- Closes the top of a microscope attachment against dust and stray light, around the socket that carries the viewing head.
- Datum: front edge x 0, centre plane y 0. The housing below is 132 mm wide at x 0 and bows in to 108 mm at x 97, where the rear cover begins at 97.5.
- Supports: housing walls and four bosses with M3 threads at (10.5, ±33.5) and (93, ±44.5), all at one height.
- Head socket: 73 mm round, centred at x 54, with an 8 mm wide boss reaching to y -42.5. The socket takes the head's load alone.
- The head's underside is 3.8 mm above the supports.
- The removable front cover hooks a 56 mm wide lip under the front edge and may push up there with 15 N.
- Wiped with 70% ethanol; 200 needed yearly.

A flat lid is enough here, since the socket carries the head. I laser-cut it from 2.28 mm 5052-H32 sheet, which needs no tooling at 200 a year, and paint it.

The outline follows the housing's bowed sides. The opening clears the socket and its boss by 0.4 mm all round, so the plate neither shifts the socket nor takes load from it. Its top stays 1.5 mm below the head.

The narrowest strip in front of the opening is 17 mm wide. If the cover's whole 15 N pushed up midway between the front screws, 67 mm apart, the stress would be (15 x 67 / 4) / (17 x 2.28² / 6) = 17 MPa, far below the sheet's yield.

Four countersunk M3 screws leave the top smooth for wiping. Each countersink is 1.3 mm deep, which leaves about 1 mm of straight hole beneath it.

The part in CadQuery (millimetres):

```python
"""Top plate."""

import math

import cadquery as cq

SHEET = 2.28
SEAM_X = 97
FRONT_W, REAR_W = 132, 108
SIDE_R = (SEAM_X**2 + ((FRONT_W - REAR_W) / 2) ** 2) / (FRONT_W - REAR_W)
TURRET_X = 21
PITCH_R = 33
AXIS_X = TURRET_X + PITCH_R
TOP_SCREWS = [(x, s * y) for x, y in ((10.5, 33.5), (93, 44.5)) for s in (1, -1)]
SOCKET_D = 73
TAB_W = 8
TAB_R = 42.5


def half_width(x):
    """Half the width between the bowed sides at x."""
    return FRONT_W / 2 - SIDE_R + math.sqrt(SIDE_R**2 - x**2)


def socket(height, play=0, reach=TAB_R):
    radius = SOCKET_D / 2 + play
    tab = (
        cq.Workplane("XY")
        .center(0, -(reach + play) / 2)
        .rect(TAB_W + 2 * play, reach + play)
        .extrude(height)
    )
    return (
        cq.Workplane("XY")
        .circle(radius)
        .extrude(height)
        .union(tab)
        .edges("|Z")
        .edges(cq.selectors.BoxSelector((-TAB_W, -radius, -1), (TAB_W, -SOCKET_D / 4, height + 1)))
        .fillet(1.7 - play)
    )


plate = (
    cq.Workplane("XY")
    .moveTo(0, -FRONT_W / 2)
    .threePointArc((SEAM_X / 2, -half_width(SEAM_X / 2)), (SEAM_X, -REAR_W / 2))
    .lineTo(SEAM_X, REAR_W / 2)
    .threePointArc((SEAM_X / 2, half_width(SEAM_X / 2)), (0, FRONT_W / 2))
    .close()
    .extrude(SHEET)
    .cut(socket(SHEET, 0.4).translate((AXIS_X, 0, 0)))
    .faces(">Z")
    .workplane(origin=(0, 0, SHEET))
    .pushPoints(TOP_SCREWS)
    .cskHole(3.4, 6, 90)
)

result = plate
```
